An aluminium gear case on a robot's wrist needs a bearing carrier for each of its two cross shafts. Distances run along the shaft from its mitre gear's apex.

- Inside: two angular contact bearings 15 x 35 x 11, back to back, at 36 to 47 and 59 to 70. A 0.5 mm shim lies on the inner side of the second. Their outer rings push toward each other.
- Case: 50 mm bore from 54 to 70, where its floor lies; a turning gear begins at 74. The case warms by up to 50 K.
- Outside, at one of the two places: a ball bearing of 50 mm bore at 37 to 44 and a lip seal for 50 mm at 44 to 52, pushed on from the apex side. The wrist swings ±125° on these.
- At the other place the same end slides into a 50 mm bore with an O-ring.
- Mitre tooth force up to 1.4 kN.
- 2,000 a year, one type for both places.

One turned C45 sleeve serves both places, because both ask for 50 mm outside.

The case grows away from the steel: 50 mm x 12 millionths x 50 K = 0.03 mm. I grind the press seat to 50.08, so about 0.05 mm of grip remains when warm. A 56 mm collar, 2 thick, stops on the case floor and leaves 2 mm to the gear.

From 54 toward the apex the outside is 49.98, a push fit for the ball bearing and the sliding bore. The seal rubs there, so this track is induction-hardened and plunge-ground, and a slim cone leads the lip on.

Inside, two bores for the 35 mm bearings come in from the ends and leave a land of 27 mm bore from 47 to 58.5. The outer rings push against it from both sides, with the shim on one face to set their play.

The press fit squeezes the sleeve and closes the bore at 59 to 70 by 0.02 to 0.03 mm. At a plain 35 mm, the second outer ring would jam there instead of sliding up to its shim. So I turn this bore to 35.03 mm, which pressing then brings to 35.00 to 35.01.

CAD program (FreeCAD, mm):

```python
"""Bearing sleeve."""

import FreeCAD as App
import Part
from FreeCAD import Vector

SLIP = 0.02


def seal_lead_in(d, height):
    """The cone of 18 degrees over which a seal's lip is pushed onto its track (DIN 3760)."""
    return [(d / 2 - 1, height), (d / 2, height + 3)]


def turned(profile):
    """Revolves (radius, height) corners about the Z axis."""
    points = [Vector(r, 0, z) for r, z in profile]
    face = Part.Face(Part.makePolygon([*points, points[0]]))
    return face.revolve(Vector(0, 0, 0), Vector(0, 0, 1), 360)


def stepped(steps, edge=0.5):
    """The profile of a shaft from (diameter, from, to) steps, chamfered at both ends."""
    points = [(d / 2, z) for d, low, high in steps for z in (low, high)]
    (r0, z0), (r1, z1) = points[0], points[-1]
    return [(r0 - edge, z0), (r0, z0 + edge), *points[1:-1], (r1, z1 - edge), (r1 - edge, z1), (0, z1), (0, z0)]


SHIM = 0.5
SMALL_MITRE_END = 36
BEARINGS = {"7202": (15, 35, 11)}  # ISO 15
CASE_IN = -54
CASE_FLOOR = -70
SLEEVE_SEAT = 50
SLEEVE_ENDS = SMALL_MITRE_END, 2 - CASE_FLOOR
SLEEVE_GRIP = 0.08  # it stays tight in the warm aluminium case
A5_TRACK = (SLEEVE_SEAT - SLIP, SLEEVE_ENDS[0] - 3, -CASE_IN)
SLEEVE_PRESS_SEAT = (SLEEVE_SEAT + SLEEVE_GRIP, -CASE_IN, -CASE_FLOOR)
CROSS_BEARING_D, CROSS_BEARING_WIDTH = BEARINGS["7202"][1:]
SQUEEZED_BORE = CROSS_BEARING_D + 0.03  # the press fit round it closes it by 0.02 to 0.03
CROSS_BEARINGS = SLEEVE_ENDS[0], -CASE_FLOOR - CROSS_BEARING_WIDTH
SLEEVE_SHOULDERS = (CROSS_BEARINGS[0] + CROSS_BEARING_WIDTH, CROSS_BEARINGS[1] - SHIM)
BEARING_SLEEVE_PROFILE = [
    *seal_lead_in(*A5_TRACK[:2]),
    *stepped([A5_TRACK, SLEEVE_PRESS_SEAT, (56, -CASE_FLOOR, SLEEVE_ENDS[1])])[2:-2],
    (SQUEEZED_BORE / 2 + 0.5, SLEEVE_ENDS[1]),
    (SQUEEZED_BORE / 2, SLEEVE_ENDS[1] - 0.5),
    (SQUEEZED_BORE / 2, SLEEVE_SHOULDERS[1]),
    (13.5, SLEEVE_SHOULDERS[1]),
    (13.5, SLEEVE_SHOULDERS[0]),
    (CROSS_BEARING_D / 2, SLEEVE_SHOULDERS[0]),
    (CROSS_BEARING_D / 2, A5_TRACK[1] + 0.5),
    (CROSS_BEARING_D / 2 + 0.5, A5_TRACK[1]),
]

result = turned(BEARING_SLEEVE_PROFILE)
Part.show(result)
```
